Where a delivery robot's oval column stands on its deck, a trim piece has to cover the joint and keep spilt drinks from pooling there. At deck level the column is 274 mm wide; it reaches 191 mm forward and 118 mm back from its widest line, and the deck is flat for 13.5 mm around it. The front skirt of the column starts 0.5 mm above the deck. The rear shell starts 12 mm above it and must slide off backward over this piece. A rubber dam on the deck, inside the column, holds back any liquid that gets past, and this liquid must find a way out at the rear. The piece is wiped daily and carries no load; 120 a year are needed.

A closed ring has no joint for liquid to enter, and at 120 a year an oval one about 333 mm long is best sintered from PA12, with no tool. It is sanded and painted so that it wipes clean, and bonded to the deck.

The foot reaches 12 mm out from the column, inside the 13.5 mm flat. Above a 1.5 mm upright edge, the outside slopes in to 2.2 mm from the column at a height of 11 mm, so drinks run off. On its glue the ring stands 11.2 mm high, and the rear shell passes over it with 0.8 mm to spare.

The bore stands 0.8 mm off the column, so the skirt fits inside. Three notches at the back, 12 mm wide and about 3 mm high, one in the middle and one 50 mm to each side, drain what the dam stops.

The part in FreeCAD (millimetres):

```python
"""Collar. It is drawn in its place on the robot: z counts from the floor, with the deck at 244, the column's widest line lies at y = 52, and -y is forward."""

import math
import FreeCAD as App
import Part
from FreeCAD import Vector

BOND = 0.1  # half the glue line under the ring
LAND_Z = 244
COLLAR_W, COLLAR_H = 12, 11
WEEP = (12, 3)
WEEP_X = (-50, 0, 50)
COLUMN = [(LAND_Z, 137, 191, 118), (600, 123, 149, 121), (942, 102, 88, 134)]
FULLNESS, DOME_Z, DOME_FULLNESS = 3, 780, 2.6
PARTING = 52  # the seam between front and rear
COLUMN_DRAFT = 3  # the flanks lean from the parting
FAR = 1200  # longer than anything that is cut


def tan(degrees):
    return math.tan(math.radians(degrees))


def blend(rows, z):
    """The value at z of the parabola or line through rows of (z, value)."""
    return sum(value * math.prod((z - other) / (own - other) for other, _ in rows if other != own) for own, value in rows)


def inward(points):
    count = len(points)
    ways = [points[(k + 1) % count] - points[k - 1] for k in range(count)]
    return [Vector(-w.y, w.x, 0).normalize() for w in ways]


def column_radius(z, angle):
    """From the column's centre line to its skin: a full oval that tapers and closes in a dome."""
    dome = (1 - (max(z - DOME_Z, 0) / (COLUMN[-1][0] - DOME_Z)) ** DOME_FULLNESS) ** (1 / DOME_FULLNESS)
    across, front, rear = (blend([(row[0], row[k]) for row in COLUMN], z) for k in (1, 2, 3))
    power = 2 + (FULLNESS - 2) * dome
    x, y = abs(math.cos(angle)), abs(math.sin(angle))
    return dome * (((x + y * tan(COLUMN_DRAFT)) / across) ** power + (y / (rear if math.sin(angle) > 0 else front)) ** power) ** (-1 / power)


def column_points(z):
    angles = [math.radians(90 + 7.5 * k) for k in range(48)]
    return [Vector(math.cos(a), math.sin(a), 0) * column_radius(z, a) + Vector(0, PARTING, 0) for a in angles]


def closed_ring(points, z=0):
    curve = Part.BSplineCurve()
    curve.interpolate(
        Points=[p + Vector(0, 0, z) for p in points],
        PeriodicFlag=True,
        Parameters=[float(k) for k in range(len(points) + 1)],
    )
    return Part.Wire([curve.toShape()])


foot = column_points(LAND_Z)


def ring(out, z):
    return closed_ring([p - n * out for p, n in zip(foot, inward(foot))], LAND_Z + 2 * BOND + z)


collar = Part.makeLoft([ring(COLLAR_W, 0), ring(COLLAR_W, 1.5), ring(2.2, COLLAR_H)], True, True)
collar = collar.cut(Part.Face(ring(0.8, -1)).extrude(Vector(0, 0, COLLAR_H + 2)))
for x in WEEP_X:
    collar = collar.cut(Part.makeBox(WEEP[0], FAR - PARTING, LAND_Z + WEEP[1], Vector(x - WEEP[0] / 2, PARTING, 0)))

result = collar
Part.show(result)
```
